Close the upper end of a helium surge tank, made from drawn steel tube of 85 mm outside diameter with a 2.5 mm wall and sawn square, whose bore may vary by 0.4 mm. Three copper pipes of 6.35 mm come down into the end from above and are brazed in, each 25 mm from the axis, at 0, 90 and 180°. A safety valve protects the tank at 2.4 MPa, at which we ask for a factor of three on yield; the joints must hold helium for years, and we make 300 tanks a year.

A flat end turned from bar needs no press tool, which suits 300 a year. S235 welds to the tube and takes the brazed pipes directly.

The 5 mm rim has the tube's own 85 mm diameter, so the weld runs round an open outside seam. Below it a 79.4 mm spigot enters the 80 mm bore. Its 0.6 mm of play covers the tube's tolerance and still centres the head for welding. A 22 mm boss stands on the inside.

The sockets are drilled on the mill after turning. They are 6.5 mm wide and 6 deep, and the passage narrows to 4.5 mm, so each pipe stops on a step.

The plate is 11 mm thick (`HEAD_T`). As a plain disc it sees about 1.24 × 2.4 × 40²/11² = 39 MPa against a yield of 215 in thick bar, a factor of 5.5. The sockets set the thickness: at a socket's edge a 9 mm plate would see about 99 MPa, a factor of only 2.2, which misses the brief. At 11 mm the socket's edge sees 99 × 9²/11² = 66 MPa, a factor of 3.2, and a pressure test with strain gauges must confirm it.

CAD program (OpenSCAD, mm):

```openscad
// Tank head, drawn upside down: its outer face lies on z = 0, and z runs into the tank.
// Turned over about the x axis to be fitted, it has the socket at -y at 90°.

$fn = 192;

TANK_D = 85;
SHELL_WALL = 2.5;
HEAD_RIM = 5;
HEAD_T = 11;  // set by the stress at the sockets' edges
BOSS_D = 22;
BOSS_H = 17;
SPIGOT_PLAY = 0.6;
PORT_R = 25;
TANK_SOCKETS = [[PORT_R, 0], [0, -PORT_R], [-PORT_R, 0]];  // return, outlet, charge
THROAT_D = 4.5;
SOCKET = 6;
SOCKET_D = 6.5;
eps = 0.01;

// A profile of [diameter, z] revolved.
module turned(profile) {
    rotate_extrude()
        polygon([for (p = profile) [p[0] / 2, p[1]]]);
}

// Rim, spigot and boss of a vessel's end.
function head_profile(d) =
    let (spigot = d - 2 * SHELL_WALL - SPIGOT_PLAY)
    [[d - 1, 0], [d, 0.5], [d, HEAD_RIM], [spigot, HEAD_RIM], [spigot, HEAD_T - 0.5], [spigot - 1, HEAD_T],
     [BOSS_D, HEAD_T], [BOSS_D, BOSS_H - 0.5], [BOSS_D - 1, BOSS_H]];

// A pipe's socket from z = 0 upward, and the passage beyond it.
module braze_socket(depth, d = SOCKET_D, bore = THROAT_D) {
    turned([[0, -eps], [d, -eps], [d, SOCKET], [bore, SOCKET], [bore, depth], [0, depth]]);
}

difference() {
    turned(concat([[0, 0]], head_profile(TANK_D), [[0, BOSS_H]]));
    for (socket = TANK_SOCKETS)
        translate(socket) braze_socket(BOSS_H);
}
```
